A transport robot carries workshop goods in a tray of plywood. We need the wall that closes it at the front, and the same part again at the rear.

The tray's floor is 766 mm wide and 19 mm thick, and the wall stands on it, flush with its end. The side walls are 15 mm thick and 155 mm high. They stand flush with the floor's long edges and butt against this wall's inner face at both ends. The rims should line up.

When the robot brakes, 80 kg of goods can slide against the wall with about 140 N. The tray is handled daily in a dry workshop, and no fastener may stick out where cartons or hands slide along. Two per tray make 800 a year.

The wall covers the ends of the side walls, so it takes the full width: 766 × 155 mm. I saw it from 15 mm plywood, like its neighbours. Held only at its ends, with the floor's help left out, it would bend with 140 × 736 / 4 = 25,800 N mm. Over 155 × 15² / 6 = 5,800 mm³ that is 4.4 MPa, little for plywood.

It is glued to the floor and held by three screws from below, at the middle and 290 mm to each side. Their 2.4 mm pilot holes, 22 mm deep, keep the edge from splitting.

At each end the fasteners line up with the middle of the side wall behind, 7.5 mm from the edge. Two nails, at 38 and 132 mm height, get 1.3 mm pilots. A screw at 106 mm goes through a 4 mm hole, countersunk from outside so that its head lies flush.

CAD program (OpenSCAD, mm):

```openscad
/*
Tray end, drawn lying down.

x runs along the wall from its middle, y is the height above the tray's floor, and z points out of the tray from the middle of the thickness, so DOWN leads into the tray.
*/

$fn = 96;

SIDES = [1, -1];  // right, left
TRAY_W = 766;
FLOOR_T = 19;
BOARD_WALL = 15;
TRAY_H = 155;
CROSS_SCREWS = [-290, 0, 290];
WOOD_SCREW_D = 3.5;
WOOD_SCREW_L = 40;
WOOD_PILOT = 2.4;
WOOD_CLEAR = 4;
NAIL_PILOT = 1.3;
NAIL_HEIGHTS = [38, 132];
CORNER_SCREW_H = 106;
eps = 0.01;


// A hole down from its mouth at the origin.
module pilot_hole(diameter, depth) {
    translate([0, 0, -depth])
        cylinder(h = depth + eps, d = diameter);
}


// A hole through the wall, with a 90 degree countersink at its mouth.
module sunk_hole() {
    translate([0, 0, -BOARD_WALL - eps])
        cylinder(h = BOARD_WALL + 2 * eps, d = WOOD_CLEAR);
    translate([0, 0, -WOOD_SCREW_D])
        cylinder(h = WOOD_SCREW_D + eps, r1 = 0, r2 = WOOD_SCREW_D + eps);
}


difference() {
    translate([-TRAY_W / 2, 0, -BOARD_WALL / 2])
        cube([TRAY_W, TRAY_H, BOARD_WALL]);

    // screws up through the floor
    for (x = CROSS_SCREWS)
        translate([x, 0, 0])
            rotate([90, 0, 0])
                pilot_hole(WOOD_PILOT, WOOD_SCREW_L - FLOOR_T + 1);

    // nails and screws through the face, at the corners
    for (s = SIDES)
        translate([s * (TRAY_W - BOARD_WALL) / 2, 0, BOARD_WALL / 2]) {
            for (y = NAIL_HEIGHTS)
                translate([0, y, 0])
                    pilot_hole(NAIL_PILOT, 12);
            translate([0, CORNER_SCREW_H, 0])
                sunk_hole();
        }
}
```
